Seal a round 7.5 mm cable where it enters a plastic hood on top of a motor. The hood's front wall is 1.3 mm thick, with an arched opening 9.4 mm wide and 9.0 mm high that is open at the bottom, where the motor's flat top closes it. The cable's middle lies 4.6 mm above that top.

A silicone gasket, 1.5 mm thick before it is pressed, runs under the hood's rim. Its two ends stop either side of the opening, 9.7 mm apart, and have to be sealed against as well. The cable arrives with this part already on it, goes into the hood from below, and the hood is then screwed down. The part mustn't slip out of the wall when the cable is wiggled. Behind the wall's outer face there are 4 mm free. Dust, oil mist, 80 C. One per motor, 6,000 motors a year.

The hood's own screws can do the sealing if the rubber is slightly too big for its opening. The body is an arch 10 mm wide and 9.3 mm high around a 7.5 mm bore: 0.3 mm over on each side and 0.3 mm in height. Screwing the hood down presses it on the jacket, on the motor's top and on the arch together. The same 10 mm width presses 0.15 mm into each end of the gasket.

A flange 2 mm thick lies outside the wall and stands 0.8 mm beyond the body. Behind the wall, after a neck of 1.5 mm, two ears of the same reach keep it from being pulled out. They end 1.8 mm above the motor, so they lie over the gasket without lifting it. The whole part ends 3.5 mm behind the wall's face.

It is moulded in nitrile, for the oil mist. The ears are undercuts, but small enough to strip out of the mould.

The part in CadQuery (millimetres):

```python
"""Power bush. Seals the jacket when the hood is screwed down; two ears lie behind the hood's front wall, over the gasket.

The origin is the cable's middle at the wall's outer face, 4.6 mm above the motor's top; y is up, and z runs outward from the hood.
"""

from math import radians, tan
import cadquery as cq

DRAFT_PLASTIC = 1
OUTLET_WALL = 1.3
BUSH_W = 10
BUSH_H = 9.3
BUSH_LIP = 0.8
BUSH_LIP_T = 2
CABLE_H = 4.6
BUSH_NECK = OUTLET_WALL + 0.2
SEAL_T = 1.5
POWER_D = 7.5


def slope(depth, angle):
    return depth * tan(radians(angle))


def arch(width, height):
    """The arched outline of the bush's body or flange, about the cable's centre."""
    top, lean = height - CABLE_H, slope(height, DRAFT_PLASTIC)
    corners = [(-width / 2, -CABLE_H), (width / 2, -CABLE_H), (width / 2 - lean, top), (lean - width / 2, top)]
    return cq.Sketch().polygon(corners + corners[:1]).vertices(">Y").fillet(width / 2 - 0.5).reset()


flange = (
    cq.Workplane("XY")
    .placeSketch(arch(BUSH_W + 2 * BUSH_LIP, BUSH_H + BUSH_LIP))
    .extrude(BUSH_LIP_T)
    .faces(">Z")
    .edges()
    .fillet(0.5)
)
body = cq.Workplane("XY").placeSketch(arch(BUSH_W, BUSH_H)).extrude(-BUSH_NECK - BUSH_LIP_T)

ear_h = CABLE_H - SEAL_T - 0.3
ears = cq.Workplane("XY", origin=(0, -ear_h, -BUSH_NECK - BUSH_LIP_T)).box(
    BUSH_W + 2 * BUSH_LIP, ear_h, BUSH_LIP_T, centered=(True, False, False)
)

result = (
    flange.union(body)
    .union(ears)
    .faces(">Z")
    .workplane(origin=(0, 0, 0))
    .hole(POWER_D)
)
```
